Inside the soft cover of a prosthetic thumb goes a stiff core that passes the grip to a metal frame. With the thumb's pivot as zero, z toward the tip and −x the gripping side: the frame fills x 2 to 13.8, y ±7.5, up to z 36, and a Ø2 pin, 24 long, crosses it at x 4, z 27. Its motor fills x 6 to 16, y ±6, up to z 46.3; its seat in the frame is open toward +x, and only the core keeps it there. The cover's inside spans about x −3 to 20 and y ±11.5 at z 40, x 5.5 to 28.5 and y ±9 at z 76, and ends at z 86; on the gripping side it folds below z 50. Three force sensors, Ø6 and 0.6 thick with buttons 1.2 high in all, must feel the grip near the tip; their Ø0.5 leads run to the root, beside the motor's of Ø1.4. A clutch limits the pivot to 2.2 N m. 25 a year.

The core has a free outer shape and a stepped hollow with lead ways inside. Printing it in PA12 powder makes both at once; only the pin hole is reamed, and the hollow filed where it binds on frame or motor, since such prints are true to 0.2 or 0.3 mm at best.

It follows the cover's inside and is 0.25 mm larger, so the silicone is stretched on and stays. It slips over the frame from z 20 to 36, with 0.1 mm of play, and over the motor to z 46.6. One Ø2 pin keeps it there. At 2.2 N m the farthest sensor, 74 mm out, sees 30 N; about the socket's middle that is 1.4 N m. At the back the motor's hollow leaves the socket only two strips of 1.35 mm on the frame. With their 2.7 mm for both sides, 6 × 1,400 / (2.7 × 16²) = 12 MPa on the nylon, which stands about 45.

The motor must take no part of the grip. The core's shoulder rests on the frame's end, where two strips of 1.35 mm take the 1.4 N m about the pin with 3 × 1,400 / (2.7 × 9.8²) = 16 MPa. But the print's error can part the two, and the core then tilts on its pin: when the socket's edge at z 36 has used up its 0.1 mm, the wall at the motor's end, z 46.3, has moved 0.21 mm. Below the pin the core tilts the other way, and at z 20 the hollow's back moves 0.08 mm. With only 0.1 mm in front of the motor and 0.05 mm behind it, both would press on it. So the hollow stands 0.5 mm off the motor's front above z 36, and 0.4 mm off its back below the pin, which leaves about 0.3 mm for the print's error. The rest of its back, 0.05 mm off, keeps the motor in its seat.

Three Ø6.4 seats at z 58, 66 and 74 are just shallow enough for the buttons to stand about 0.3 mm out, so the cover presses them first. Each seat leans toward the tip as the surface does, by 5°, 9° and 17°. Square to x, the sensor at z 74 would stand with its rim 0.75 mm out on the tip side and meet the cover together with the button; at z 66 the rim would stand out 0.25 mm, nearly as far as the button. In the leaning seats no rim stands out by more than 0.15 mm. The print's error can use up the 0.3 mm at any of the three, so each seat is filed or packed until its button stands out that far. A 3.2 mm slot behind the seats leads the wires to the root. Below z 50 the gripping side is cut off at x −4.5, where the cover folds.

The part in build123d (millimetres):

```python
"""Thumb bone."""

import math
from functools import cache
from build123d import *

CUT = Mode.SUBTRACT
X = Vector(1, 0, 0)
Y = Vector(0, 1, 0)
STRETCH = 0.25  # of silicone over what it grips


def polar(r, angle, z=0):
    return Vector(r * math.cos(math.radians(angle)), r * math.sin(math.radians(angle)), z)


MOTOR_FACE = 12
MOTOR_L = 32
WASHER_T = 0.5
THRUST_T = 2.8
THUMB_FACE = MOTOR_FACE + THRUST_T - WASHER_T
BONE_PIN, BONE_START, FRAME_END = (4, 27), 20, 36
SENSORS = [(2.9, 58, 5), (3.8, 66, 9), (5.6, 74, 17)]  # x, z and lean, which is the surface's; their buttons stand 0.3 out of the bone
THUMB_ROWS = [(-10, 3, 16, -8, 8, 2.3), (-6, -6, 20.5, -13, 13, 2.4), (3, -14, 22, -15.5, 15.5, 2.5), (12, -18, 22, -15.5, 15.5, 2.4), (22, -17, 21.5, -15, 15, 2.3),
              (30, -10.5, 21.5, -14, 14, 2.3), (40, -5, 22, -13, 13, 2.4), (52, 0, 24.5, -12, 12, 2.4), (65, 1.5, 28, -11.5, 11.5, 2.3),
              (76, 4, 30, -10.5, 10.5, 2.2), (83, 8.5, 29, -8, 8, 2.1), (86.5, 14, 25.5, -4.8, 4.8, 2), (87.5, 17.5, 22.5, -2.2, 2.2, 2)]
THUMB_SKIN = 1.5


def figure(points, plane=Plane.XY):
    """A face through (u, v) or (u, v, corner radius)."""
    spots, ends = [Vector(*p[:2]) for p in points], []
    for k, p in enumerate(spots):
        a, b = (spots[k - 1] - p).normalized(), (spots[(k + 1) % len(spots)] - p).normalized()
        r, half = points[k][2] if len(points[k]) > 2 else 0, math.radians(a.get_angle(b)) / 2
        leg = r / math.tan(half)
        ends.append((p + a * leg, p + (a + b).normalized() * (r / math.sin(half) - r), p + b * leg) if r else (p,))
    edges = []
    for here, there in zip(ends, ends[1:] + ends[:1]):
        if len(here) > 1:
            edges.append(Edge.make_three_point_arc(*here))
        if (there[0] - here[-1]).length > 1e-6:
            edges.append(Edge.make_line(here[-1], there[0]))
    return plane * Face(Wire(edges))


def across(points, y0, y1):
    """An outline in (x, z), from y0 to y1."""
    return Solid.extrude(figure(points, Plane.XZ.offset(-y0)), Y * (y1 - y0))


def through(points, x0, x1):
    """An outline in (y, z), from x0 to x1."""
    return Solid.extrude(figure(points, Plane.YZ.offset(x0)), X * (x1 - x0))


def frame(u0, u1, v0, v1, r=0):
    (u0, u1), (v0, v1) = sorted((u0, u1)), sorted((v0, v1))
    return [(u0, v0, r), (u1, v0, r), (u1, v1, r), (u0, v1, r)]


def block(x0, x1, y0, y1, z0, z1, r=0):
    """A block, its edges along X rounded to r."""
    return through(frame(y0, y1, z0, z1, r), x0, x1)


def rod(d, at, along, length):
    return Solid.make_cylinder(d / 2, length, Plane(Vector(at), z_dir=along))


def hoop(points):
    return Wire([Edge.make_spline(points, periodic=True, parameters=list(range(len(points) + 1)))])


def oval(z, x0, x1, y0, y1, n, mid, count=24):
    """Points round a section: n is 2 for an ellipse, and more for a fuller one."""
    points = []
    for k in range(count):
        p = polar(1, 45 + 360 * k / count)
        p /= (abs(p.X) ** n + abs(p.Y) ** n) ** (1 / n)
        points.append(Vector(mid + p.X * (x1 - mid if p.X > 0 else mid - x0), (y0 + y1) / 2 + p.Y * (y1 - y0) / 2, z))
    return points


def even(rows, count):
    """Rows at even steps, on curves through the given ones that never overshoot them."""
    steps = [math.hypot(b[0] - a[0], max(abs(v - u) for u, v in zip(a[1:5], b[1:5]))) for a, b in zip(rows, rows[1:])]
    rates = [[(v - u) / h for u, v in zip(a, b)] for a, b, h in zip(rows, rows[1:], steps)]
    slopes = [rates[0], *([2 * p * q / (p + q) if p * q > 0 else 0 for p, q in zip(a, b)] for a, b in zip(rates, rates[1:])), rates[-1]]
    out = []
    for i in range(count):
        s, k = i * sum(steps) / (count - 1), 0
        while k < len(steps) - 1 and s > steps[k]:
            s, k = s - steps[k], k + 1
        t, h = s / steps[k], steps[k]
        out.append([(1 + 2 * t) * (1 - t) ** 2 * a + t * (1 - t) ** 2 * h * p + t * t * (3 - 2 * t) * b + t * t * (t - 1) * h * q
                    for a, b, p, q in zip(rows[k], rows[k + 1], slopes[k], slopes[k + 1])])
    return out


def inset(rows, wall, shut=(False, False)):
    """The rows of the room inside a wall; it runs 1 past an end that isn't shut."""
    rows, out = [(*r[:6], r[6] if len(r) > 6 else (r[1] + r[2]) / 2) for r in rows], []
    for k, row in enumerate(rows):
        a, b = rows[max(k - 1, 0)], rows[min(k + 1, len(rows) - 1)]
        flare = [(b[i] - a[i]) / (b[0] - a[0]) * (-1) ** i for i in range(1, 5)]
        shift = wall * math.sin(math.atan(sum(flare) / 4))
        if wall and k in (0, len(rows) - 1) and not shut[k > 0]:
            shift = 1 if k else -1
        out.append((row[0] + shift, *(row[i] + (s * shift - wall * math.hypot(1, s)) * (-1) ** i for i, s in enumerate(flare, 1)), *row[5:]))
    return out


def body(rows, wall=0, shut=(False, False), count=16):
    """A smooth solid along Z, or the room inside it."""
    return Solid.make_loft([hoop(oval(*row)) for row in even(inset(rows, wall, shut), count)])


@cache
def thumb_body(wall=0):
    return body(THUMB_ROWS, wall, (True, True), 30)


with BuildPart() as bone:
    add(thumb_body(THUMB_SKIN - STRETCH))
    split(bisect_by=Plane.XY.offset(BONE_START))
    add(block(-30, -4.5, -20, 20, 0, 50), mode=CUT)  # leaves the cover's web free to fold
    add([block(1.9, 13.95, -7.6, 7.6, 0, FRAME_END), block(5.5, 16.05, -6.15, 6.15, 0, THUMB_FACE + MOTOR_L + 0.3)], mode=CUT)
    add(block(5.5, 16.4, -6.15, 6.15, 0, BONE_PIN[1]), mode=CUT)  # a grip tilts the bone on its pin, and must not press it on the motor
    add([rod(6.4, (x, 0, z), -X.rotate(Axis.Y, lean), 10) for x, z, lean in SENSORS], mode=CUT)
    add(across([(-1.5, 0), (3, 0), (3, 30), (8, 36), (11, 72), (7.5, 72), (4.5, 53), (0, 46), (-1.5, 36)], -1.6, 1.6), mode=CUT)  # way for the leads, behind the sensors' seats
    add([rod(2, (0, 0, z - 3.6), X, x + 3) for x, z, _ in SENSORS], mode=CUT)
    add(rod(2, (BONE_PIN[0], -20, BONE_PIN[1]), Y, 40), mode=CUT)

result = bone.part
```
